At the back of a robot arm's elbow, a brake and a driver board stick out of the joint. They need a cover against rain and knocks.

Datum: the joint's axis and the housing's rear face, which is 102 mm round, but toward 180 degrees runs out to a flat end 57 mm from the axis. It has three M3 threads, 7 mm deep, on a 93 mm circle at 0, 120 and 240 degrees.

From that face rise:
- a plate of 84.8 mm diameter, 3.8 mm high;
- a board of 76 mm diameter, whose back is at 28.4 mm, with plugs that need 10 mm more;
- the wires of a 6.5 mm cable at 180 degrees, out of their jacket and laid side by side in a row 1.5 mm thick, its centre 46 mm from the axis. They turn inward over the board by 33.5 mm.

The parked elbow must stay inside the tracks, so the cover may be 50 mm high at most. It comes off for service. 60 a year, painted.

The cover is a cup with a cable groove and deep screw holes inside its wall. For 60 a year a mould would never pay, so it is sintered from PA12 powder, which needs no draft and forms the groove for nothing.

The cup is 102 mm across, flush with the housing's round side, and 44 mm high. Its end is 2.5 mm thick, which leaves 13 mm behind the board for plugs. The 85.6 mm bore passes the plate with 0.4 mm a side.

The wall is therefore 8.2 mm thick, enough to hide the screws. Their heads sit in 5.8 mm holes, only 6 mm above the housing, so short M3 screws do.

The groove is 14 mm wide and 34 mm deep, and reaches 49.7 mm from the axis. It reaches far enough out for the whole cable, though only the wires can turn in under its end. It clears them by 3 mm on the outside, but leaves only 1.1 mm of wall there; I accept that on a short strip. The outer edge is bevelled by 8 mm and rounded, to glance off obstacles.

Dry on the housing, the rim would let rain creep in to the board. So I fit it on a thin film of neutral-cure silicone sealant, all round the rim and round the three screw holes. On the 1.1 mm strip a film alone is too narrow to trust, so a bead also goes into the corner outside it, where the housing's flat end stands out by 6 mm. For service a thin blade parts the film. It goes in 8 mm at most, and only 1 mm at the strip, which has the wires behind it. Both faces are then cleaned, and film and bead renewed, each time the cover comes off.

The model, in CadQuery:

```python
"""Elbow cap."""

import cadquery as cq

CLEARANCE = {3: 3.4}  # ISO 273, medium

J25 = {
    "d": 102,  # over the housing
    "spline": (85, 10, 75, 4),  # circular spline: outside, width, bolt circle, thread
}
ELBOW_BACK, ELBOW_END, CAP_PCD = 146, 190, 93
COVER_WALL = 2.5
TRUNK_D = 6.5


def end_cap(j, length, pcd, channel):
    """A cup over a cartridge's brake and board, open on z = 0, with a channel for the cable."""
    end = -j["spline"][0] / 2 - channel
    outer, inner = j["d"] / 2, j["spline"][0] / 2 + 0.3
    roof = length - COVER_WALL
    cap = (
        cq.Workplane("XZ")
        .polyline([
            (inner, 0), (outer, 0), (outer, length - 8), (outer - 8, length),
            (0, length), (0, roof), (inner - 2, roof), (inner, roof - 2),
        ])
        .close()
        .revolve(360, (0, 0, 0), (0, 1, 0))
    )
    cap = (
        cap.edges("%CIRCLE")
        .filter(lambda e: e.radius() > outer - 8.1 and e.Center().z > length - 8.1)
        .fillet(3)
    )
    cable = (
        cq.Workplane("XY")
        .box(-end, 14, length - 10, centered=(False, True, False))
        .translate((end, 0, 0))
        .edges("|Z and <X")
        .fillet(3)
    )
    return (
        cap.cut(cable)
        .copyWorkplane(cq.Workplane("XY", origin=(0, 0, length)))
        .polarArray(pcd / 2, 0, 360, 3)
        .cboreHole(CLEARANCE[3], 5.8, length - 6)
    )


def make_elbow_cap():
    """Its rim is fitted on a film of neutral-cure silicone sealant, with a bead outside the cable's channel."""
    return end_cap(J25, ELBOW_END - ELBOW_BACK, CAP_PCD, TRUNK_D + 0.7)


result = make_elbow_cap()
```
